The thumb of our prosthetic hand needs an arm that carries it from the wrist plate.

Datum: the axis of a 6.03 mm bore through the 8 mm plate, where it leaves the front face. The thumb's first hinge axle is parallel to this axis, 26.5 mm away from it, and its middle lies 24 mm in front of the plate. Seen along the bore from behind the plate, the hinge lies to the right, and the direction to it rises 40° from the palm's plane. An M3 cone-point screw comes down square to that plane, 4 mm behind the front face, and must fix this angle.

The hinge has a socket facing the bore axis: 6.08 mm along the axle by 4.08 mm, its floor 4.2 mm and its mouth 9.3 mm from the axle. A 1 mm pin crosses it parallel to the axle, 5.9 mm from it.

Worst loads, one at a time, at the thumb's tip, 121 mm from the bore axis: 20 N turning about that axis, or 21 N parallel to it. The post is exposed to sweat. Yearly need: 20.

One bent 6 mm rod fills the bore and reaches the hinge without a joint. The larger load makes 21 N × 121 mm = 2.5 N·m, which is about 120 MPa of bending in the rod.

The bend has an 8 mm radius at the centre line, so its outside stretches by 3/8, or 37 %. Hard aluminium would crack there. Stainless 420 is bent soft, then machined and hardened, which also keeps the cone point from widening its seat.

The end is milled to two flats 4 mm apart; the rod's own 6 mm fills the socket's other side. The flats are 7.5 mm long and end 2.4 mm outside the mouth, so their rounded roots never touch it. At those roots the 20 N load makes about 155 MPa.

A 2.8 mm conical dimple, turned 40° from the flats' normal, sets the thumb's angle. The rod runs 4 mm past the plate's rear face.

CAD program (CadQuery, mm):

```python
"""Thumb post. Bent in its xy plane about the origin, which lies on the bore's axis, 24 mm in front of the plate; x runs back through the plate, and y to the hinge, 40° up from the palm's plane.
The dimple for the set screw sets the thumb's tilt. The post's flat end is set into the socket of the thumb's first hinge."""

import math
import cadquery as cq

BONE_W = 6
BONE_H = 4
LEAD_IN = 0.3
SEAT = 4.2
PIN_D, PIN_AT, FLAT_ROOT = 1, 5.9, 0.38  # the cross pin through socket and post; the round root of a milled end
WRIST_T = 8
ROD_D = 6
POST_X, POST_STUB, POST_BEND, POST_TILT, POST_FLATS_L = -32, 4, 8, 40, 7.5
DIMPLE_D = 2.8
DIMPLE_PILOT = 1.2
DIMPLE_DEPTH = 1.6
THUMB_LEG = 26.5


def tan(angle):
    return math.tan(math.radians(angle))


def flats(length):
    """What is milled off to leave an end BONE_H thick, with round roots: from the post's tip back for so long."""
    return (
        cq.Workplane("YZ", origin=(-BONE_W, POST_TIP - (length - 1) / 2, 0))
        .rarray(1, BONE_H + BONE_W, 1, 2)
        .rect(length + 1, BONE_W)
        .extrude(2 * BONE_W)
        .edges("|X")
        .fillet(FLAT_ROOT)
    )


POST_TIP = THUMB_LEG - SEAT

path = (
    cq.Workplane("XY")
    .moveTo(POST_STUB - POST_X, 0)
    .lineTo(POST_BEND, 0)
    .tangentArcPoint((0, POST_BEND), relative=False)
    .lineTo(0, POST_TIP)
)
pin = (
    cq.Workplane("YZ", origin=(-ROD_D, THUMB_LEG - PIN_AT, 0))
    .circle(PIN_D / 2)
    .extrude(2 * ROD_D)
)
# the dimple's 90° cone, and the pilot with the drill's point below it
dimple = (
    cq.Workplane("XZ")
    .polyline([
        (0, 0),
        (DIMPLE_D / 2, 0),
        (DIMPLE_PILOT / 2, -(DIMPLE_D - DIMPLE_PILOT) / 2),
        (DIMPLE_PILOT / 2, -DIMPLE_DEPTH),
        (0, -DIMPLE_DEPTH - DIMPLE_PILOT / 2 / tan(59)),
    ])
    .close()
    .revolve(360, (0, 0, 0), (0, 1, 0))
    .translate((-WRIST_T / 2 - POST_X, 0, ROD_D / 2))
    .rotate((0, 0, 0), (1, 0, 0), -POST_TILT)
)

post = (
    cq.Workplane("YZ", origin=(POST_STUB - POST_X, 0, 0))
    .circle(ROD_D / 2)
    .sweep(path)
    .cut(flats(POST_FLATS_L))
    .faces(">Y")
    .edges()
    .chamfer(LEAD_IN)
    .cut(pin)
    .cut(dimple)
)

result = post
```
